- Purpose: closes the mouth of a stator slot so that no wire can reach the rotor or touch the steel.
- The slot opens toward the rotor through a 2.6 mm gap. Behind it, at radius 51.4 from the motor's axis, the lined slot is 4.28 wide, and each flank leans out 5°.
- The liner is 0.25 thick, begins at radius 51.5 and stands 3 mm out of the 240 mm core at both ends.
- Goes in lengthwise from one end, after the wires.
- Class H winding, varnished afterwards.
- 108,000 a year; cost counts.

A flat strip would cover the gap but leave a short path past its edges, between wire and steel. So the wedge is a U: its base lies over the mouth, and its two legs run 3 mm up inside the liner and lap it by 2.9.

Just above its rounded corners the wedge is 4.4 wide over a 2.6 opening, so it can't fall through. The legs follow the slot's 5° flanks. As the slot widens outward, the wedge can't move in toward the rotor either. The wall is 0.5, which leaves the room between the legs to the wires, and the outer corners are rounded to 1 so that they don't scrape the liner.

The section never changes, so it is drawn in PPSU and sawn to 246, flush with the liner's ends. No tool is needed for each length.

CAD program (CadQuery, mm):

```python
"""Slot wedge."""

from math import cos, radians, tan
import cadquery as cq

CORE_L = 240
SLOTS = 36
TOOTH = 4.2
SLOT_FROM = 51.4
SLOT_ANGLE = 360 / SLOTS
LINER_T = 0.25
LINER_CUFF = 3
WEDGE_T, WEDGE_R, WEDGE_TO = 0.5, 0.5, SLOT_FROM + 3  # a U-shaped cap, whose legs lap the liner's


def lean(height, angle):
    return height * tan(radians(angle))


def slot_flank(inset, radius):
    """Half the width of a slot at that radius, less inset."""
    return lean(radius, SLOT_ANGLE / 2) - (TOOTH / 2 + inset) / cos(radians(SLOT_ANGLE / 2))


def wedge_outline(inset, end):
    """The slot's mouth inside the liner, less inset, with the wedge's round corners."""
    start = SLOT_FROM + inset
    near, far = slot_flank(LINER_T + inset, start), slot_flank(LINER_T + inset, end)
    return (
        cq.Workplane("XY")
        .polyline([(start, -near), (end, -far), (end, far), (start, near)])
        .close()
        .extrude(CORE_L + 2 * LINER_CUFF)
        .edges("|Z and <X")
        .fillet(WEDGE_R + WEDGE_T - inset)
    )


outer, inner = wedge_outline(0, WEDGE_TO), wedge_outline(WEDGE_T, WEDGE_TO + 1)

result = outer.cut(inner)
```
